An aluminium piston slides 40 mm along two fixed rods that keep it from turning. Each rod runs in a bush at the mouth of a blind hole in the piston, and that bush is your part: 6,000 a year.

Measured from the piston's end face, the hole is 12 mm across and 10 mm deep. Its last 2.5 mm is widened to a 12.8 mm groove. Below 10 mm it continues at 10.5 mm for the rod. The rod is hardened, ground to 9.8 mm, and never leaves the bush in service.

Each rod presses sideways with 435 N at full working torque, and with 1.3 kN if the drive stalls. Friction tries to drag the bush out on every return stroke. The space is greased and sees little wash water. Nothing may project beyond the end face.

A press fit alone would have to resist the rod's drag for the life of the piston, so the bush also uses the groove. Its inner end carries a 12.5 mm barb, 2.2 mm long, which springs out into the 12.8 mm groove. The barb's first 1.5 mm tapers from 11.5 mm, so it can be pushed through the 12 mm hole.

That calls for a material that yields and recovers, and that slides on steel: acetal, turned from rod. The barb stands clear of its groove's wall, so only the 7 mm above the groove carries the rod. The pressure is 435 / (9.8 x 7) = 6.3 MPa, or 19 MPa in a stall, far below acetal's yield of about 65 MPa.

Above the barb the outside is 12.1 mm, a 0.1 mm press. The bore is turned to 10 mm and closes to about 9.9 mm, which leaves 0.1 mm on the rod. A 0.3 mm countersink at the mouth helps the rod in. The length is 9.5 mm, 0.5 mm less than the hole's depth. The barb is 0.3 mm shorter than its groove, so once the press slackens, the rod can drag the bush out by that much: a 10 mm bush would then stand 0.3 mm beyond the end face, where nothing may project, while this one stays 0.2 mm below it. It must be pressed right down to the step at 10 mm, with a punch slimmer than the 12 mm hole, so that its mouth lies 0.5 mm below the end face: pressed only flush, the last 0.2 mm of the barb would stay in the 12 mm hole and keep it from springing out.

The part in FreeCAD (millimetres):

```python
"""Guide bush. Its barbed inner end is on z = 0; the piston's end face is at z = 10."""

import FreeCAD as App
import Part
from FreeCAD import Vector

EDGE, LEAD_IN, SEAL_LEAD = 0.3, 0.5, 1.5  # chamfers: open edges, ends that enter a fit, their length where the barb passes
PLASTIC_PRESS = 0.1
ROD_D = 10
GUIDE_D = 12
GUIDE_L = 9.5  # its mouth lies 0.5 below the end face, as the barb has 0.3 of play in its groove
BARB_D = 12.5
BARB_L = 2.2

lead = Part.makeCone(BARB_D / 2 - LEAD_IN, BARB_D / 2, SEAL_LEAD)
barb = Part.makeCylinder(BARB_D / 2, BARB_L - SEAL_LEAD, Vector(0, 0, SEAL_LEAD))
guide = Part.makeCylinder((GUIDE_D + PLASTIC_PRESS) / 2, GUIDE_L - BARB_L, Vector(0, 0, BARB_L))
bore = Part.makeCylinder(ROD_D / 2, GUIDE_L)
mouth = Part.makeCone(ROD_D / 2, ROD_D / 2 + EDGE, EDGE, Vector(0, 0, GUIDE_L - EDGE))

bush = lead.fuse(barb).fuse(guide).cut(bore).cut(mouth).removeSplitter()

result = bush
Part.show(result)
```
